Rear half of a cabinet fan's housing, with motor and outlet guard. Datum: centre of its outer face, z against the air, x toward the terminals.
- Motor: 1.35 kg plus wheel, 2,600 rpm; 78 mm flange seated at z 3, four M4 threads on a 58 mm circle at 45°. Wheel: hub from z 17.5, cone (radius 100) from 27.9.
- Front half: meets at z 39.5, duct radius 105; 3.5 × 13 screws at (0, ±111.5), (−111.5, 0), (171.5, 0), 10 mm into it.
- For extraction this face locks on the filter box: 207 mm opening, four 9 mm headed studs at radius 114.5, 22° plus quarter turns, heads from z 2.9, 6° twist; catch tooth at (−129.5, −13).
- Terminal block: screws at (134.5, 4) and (161.5, 4), seat z 35.5. Capacitor: screw at (116, −6), seat z 12.5.

Supply cable leaves along +y, x 148, under a snap-on cover; its 32 × 25 mm window is centred at z 39.5, half in each housing half. Mains inside, V0; ISO 13857. 60,000 yearly.

The motor hangs in the air stream, so its support must be stiff yet thin. I mould it in PA6-GF30 V0 with the guard: eleven struts, 2.8 mm thick and 13 mm high, rise in haunches to about 24 mm at the duct wall, where bending is greatest. They stay 4.5 mm clear of the hub. Plain spokes between them and seven rings complete the guard, with slots of 6.0 mm at most and the wheel more than 10 mm behind.

The motor seat is a 3 mm ring, open in the middle so that air cools the flange. A channel in the guard takes the leads to the terminals out of the wheel's reach.

The screw posts are hollow and end in 3 mm seats, which leaves 10 mm of each screw for the other half. Keyholes with clamping ramps, a spigot and a sprung peg let this face lock on the box. Cored bosses take the electrical parts' screws, and a toothed saddle takes the supply cable and its tie. The boss at (134.5, 4) stands partly over the pod's sloping floor, so its foot runs down into the slope. Ended level at z 24, it would overhang by 1.1 mm, with a gap up to 3.1 mm high below it, an undercut that the mould can't release. Running at 43 Hz, the mount's stiffness is still to be tested.

CAD program (CadQuery, mm):

```python
"""Motor carrier. Drawn from its outer face, with z against the air. Every other spoke is a strut, haunched up the duct."""

from math import radians, tan
import cadquery as cq

WALL, PLAY = 2, 0.3
DRAFT = 0.6
DEPTH = 118.5
BOX_DEPTH = 33
OPENING_R = 103.6
FAN_SQUARE, CORNER_X, PLATE_T, DUCT_R, DUCT_T, SPIGOT_H = 226, 131, 2.5, 105, 3, 6.5
FAN_DEPTH = DEPTH - BOX_DEPTH - SPIGOT_H
SPLIT = FAN_DEPTH / 2
STUD_R, STUD_ANGLE, STUD_D, STUD_H, NECK_W, TWIST, HEAD_Z, CLAMP = 114.5, 22, 9, 5.2, 3.5, 6, 2.9, 0.15
CATCH_T = 1.8
CATCH_H = 8
CATCH_ROOT = 16
PEG_Y = -10
PEG_L = 5
OUTLET_R = 100.3
GUARD_T = 3
BAR_W = 1.6
RING_PITCH = 7.5
STRUT_T, STRUT_H, HAUNCH = 2.8, 13, (84, 25)
POSTS, POST_D, POST_BORE, SEAT_T = [(0, 111.5), (-111.5, 0), (0, -111.5), (171.5, 0)], 12, 8.4, 3
PILOT_D = 3
BOSS_D = 7.5
STATOR_D = 78
MOTOR_PCD = 58
POD_X, POD_W, POD_SHIFT, POD_CHAMFER, POD_STEP = 178, 44, 2, 8, 23
RAMP_X, RAMP_L, WINDOW_X, WINDOW_L, WINDOW_H = 126, 8, 148, 32, 25
SADDLE_W = 10
SADDLE_L = 24
TIE_Y = 40
BLOCK_Y = 4
BLOCK_Z = 35.5
EAR_PITCH = 27
LUG_AT = (116, -6)
LUG_Z = 12.5
LEAD_ANGLE = -7
CHANNEL_W = 7.6
CHANNEL_H = 9.5

QUARTERS = [90 * k for k in range(4)]
EARS = [(WINDOW_X + side * EAR_PITCH / 2, BLOCK_Y) for side in (-1, 1)]


def spun(body, angle):
    """The body turned about z."""
    return body.rotate((0, 0, 0), (0, 0, 1), angle)


def block(w, h, z0, z1, at=(0, 0), r=0, angle=DRAFT):
    """A drafted rectangle, w by h at z0."""
    plan = cq.Sketch().rect(w, h)
    if r:
        plan = plan.vertices().fillet(r)
    return cq.Workplane("XY", origin=(at[0], at[1], z0)).placeSketch(plan).extrude(z1 - z0, taper=angle)


def pin(d, z0, z1, points=((0, 0),), angle=DRAFT):
    """A drafted circle at each point, d across at z0."""
    return cq.Workplane("XY", origin=(0, 0, z0)).pushPoints(list(points)).circle(d / 2).extrude(z1 - z0, taper=angle)


def turned(points, arc=360):
    """An (r, z) section revolved about z."""
    return cq.Workplane("XZ").polyline(points).close().revolve(arc, (0, 0, 0), (0, 1, 0))


def pod(side, z0, z1, inset=0):
    """The terminal pod, shifted toward the side of its window and drafted from z0 to z1."""
    x0, x, y, c = DUCT_R - 8, POD_X - inset, POD_W / 2 - inset, POD_CHAMFER - inset / 2
    return (
        cq.Workplane("XY", origin=(0, side * POD_SHIFT, z0))
        .polyline([(x0, -y), (x - c, -y), (x, c - y), (x, y - c), (x - c, y), (x0, y)])
        .close()
        .extrude(z1 - z0, taper=DRAFT)
    )


def fan_half(window_side):
    """What both halves share, so that either face locks on the box: flange, keyholes, catch, duct, pod and posts."""
    arm_x, arm_from, arm_to = CATCH_T / 2 - CORNER_X, PEG_Y - PEG_L / 2, CATCH_ROOT + 6
    lean, duct_out = SPLIT * tan(radians(DRAFT)), DUCT_R + DUCT_T + 0.2
    slot = turned([(STUD_R + a * (NECK_W / 2 + 0.6), z) for a, z in ((-1, 0), (1, 0), (1, STUD_H), (-1, STUD_H))], TWIST + 2.26)
    keyhole = spun(slot.union(pin(STUD_D + 1, 0, STUD_H, [(STUD_R, 0)], 0)), STUD_ANGLE - TWIST)
    wedge = spun(
        cq.Workplane("YZ", origin=(STUD_R, 0, 0))
        .polyline([(-8, 2), (-8, PLATE_T), (0, HEAD_Z + CLAMP), (5, HEAD_Z + CLAMP), (5, 2)])
        .close()
        .extrude((STUD_D + 1) / 2, both=True),
        STUD_ANGLE,
    )
    half = (
        cq.Workplane("XY")
        .rect(2 * CORNER_X, 2 * CORNER_X)
        .extrude(PLATE_T)
        .intersect(spun(cq.Workplane("XY").rect(FAN_SQUARE, FAN_SQUARE).extrude(PLATE_T), 45))
        .edges("|Z")
        .fillet(8)
    )
    # frees the catch's arm, and stops it after 3 mm
    half = half.cut(block(2 * CATCH_T + 6, 34, 0, PLATE_T, (-CORNER_X, CATCH_ROOT - 17), r=1.5, angle=0))
    for turn in QUARTERS:
        half = half.union(spun(wedge, turn))  # these draw the flange tight under the studs' heads
    for turn in QUARTERS:
        half = half.cut(spun(keyhole, turn))
    half = (
        half.union(pod(window_side, 0, SPLIT))
        .cut(pod(window_side, SPLIT, PLATE_T, DUCT_T - lean))
        .cut(pin(2 * DUCT_R + DUCT_T, SPLIT, PLATE_T, angle=0))
        .union(turned([(DUCT_R, 0), (duct_out, 0), (duct_out - lean, SPLIT), (DUCT_R + lean, SPLIT)]))
    )
    # finds the box's opening before the studs touch
    half = half.union(turned([(OPENING_R - r, z) for r, z in ((0.5, 0), (0.65, -WALL), (1.9, -SPIGOT_H), (2.95, -SPIGOT_H), (3.1, 0))]))
    half = half.union(pin(POST_D, 0, SPLIT, POSTS))
    for length, depth in ((WINDOW_L, WINDOW_H / 2), (WINDOW_L + 4, 3)):  # the window, and a slot at each end for a blade to free the cover
        half = half.cut(block(length, 10, SPLIT, SPLIT - depth, (WINDOW_X, window_side * (POD_W / 2 + POD_SHIFT))))
    return (
        half.union(block(CATCH_T, arm_to - arm_from, 0, CATCH_H, (arm_x, (arm_to + arm_from) / 2)))
        .union(block(CATCH_T, PEG_L, 0, -WALL - 1, (arm_x, PEG_Y)))
        .union(block(3.6, 9, 0, CATCH_H, (arm_x - 1, PEG_Y + 2.5), r=1.2))  # release button
    )


def guard_rings(first, count, z0, z1):
    w, radii = BAR_W / 2, [first + RING_PITCH * k for k in range(count)]
    return [turned([(r - w, z0), (r + w, z0), (r + w - 0.05, z1), (r - w + 0.05, z1)]) for r in radii]


def pod_step(inset=0):
    """The room behind the pod's lower outer end."""
    x, z = RAMP_X - inset, POD_STEP + inset
    return (
        cq.Workplane("XZ")
        .polyline([(x, 0), (x + RAMP_L + inset / 3, z), (2 * POD_X, z), (2 * POD_X, 0)])
        .close()
        .extrude(POD_X, both=True)
    )


seat, sill = STATOR_D / 2 + PLAY, SPLIT - WINDOW_H / 2
span, middle = DUCT_R - seat, ((DUCT_R + seat) / 2 + 1, 0)
web = (
    cq.Workplane("XZ")
    .polyline([(0, 0), (DUCT_R + 1, 0), (DUCT_R + 1, HAUNCH[1]), (HAUNCH[0], STRUT_H), (0, STRUT_H)])
    .close()
    .extrude(STRUT_T, both=True)
)
spoke = block(span, BAR_W, 0, GUARD_T, middle)
strut = block(span, STRUT_T, 0, SPLIT, middle).intersect(web)

# a tie in its waist holds the supply cable
saddle = block(SADDLE_W, SADDLE_L, POD_STEP, sill, (WINDOW_X, POD_W / 2 + POD_SHIFT - 1 + SADDLE_L / 2))
flare = 2 * (sill - POD_STEP) * tan(radians(DRAFT))  # the waist's notches widen upward
for side in (-1, 1):
    saddle = saddle.cut(block(3.5 + flare, 5.5 + flare, sill, POD_STEP, (WINDOW_X + side * SADDLE_W / 2, TIE_Y)))

# motor seat, open to cool the stator
grille = turned([(20, 0), (seat + 2.6, 0), (seat + 2.4, STRUT_H), (seat + 0.2, STRUT_H), (seat, GUARD_T), (19.9, GUARD_T)])
for ring in guard_rings(48.5, 7, 0, GUARD_T):
    grille = grille.union(ring)
for k in range(1, 24):
    grille = grille.union(spun(spoke if k % 2 else strut, LEAD_ANGLE + 15 * k))
# the motor's leads run to the pod in this channel
grille = grille.union(spun(block(span, CHANNEL_W + 3, 0, CHANNEL_H, middle), LEAD_ANGLE))

carrier = (
    fan_half(1)
    .union(pod_step(PLATE_T).intersect(pod(1, 0, SPLIT, 1)))
    .cut(pod_step())
    .union(saddle)
)
for side in (-1, 1):
    carrier = carrier.union(block(SADDLE_W - 2, 1.2, sill, sill + 0.8, (WINDOW_X, TIE_Y + side * 4.5)))  # these bite the jacket
carrier = (
    carrier.cut(cq.Workplane("XY").circle(OUTLET_R).extrude(SPLIT, both=True))
    .union(grille)
    .cut(spun(block(span + 8, CHANNEL_W, SPLIT, GUARD_T, middle), LEAD_ANGLE))
)
for points, foot, z0, z1 in ((EARS, POD_STEP - 3, POD_STEP + 1, BLOCK_Z), ([LUG_AT], 1, 1, LUG_Z)):
    boss = pin(BOSS_D, foot, z1, points).cut(pod_step(1))  # one stands partly over the pod's slope and runs down into it
    carrier = carrier.union(boss).cut(pin(PILOT_D, z1, z0 + 1, points))
carrier = (
    carrier.cut(pin(POST_BORE, 0, SPLIT - SEAT_T, POSTS))  # the hollows of the four screw posts
    .cut(cq.Workplane("XY").pushPoints(POSTS).circle(2).extrude(SPLIT + 1, both=True))
    .cut(cq.Workplane("XY").polarArray(MOTOR_PCD / 2, 45, 360, 4).circle(2.25).extrude(SPLIT, both=True))  # M4, in stator and rotor
)

result = carrier
```
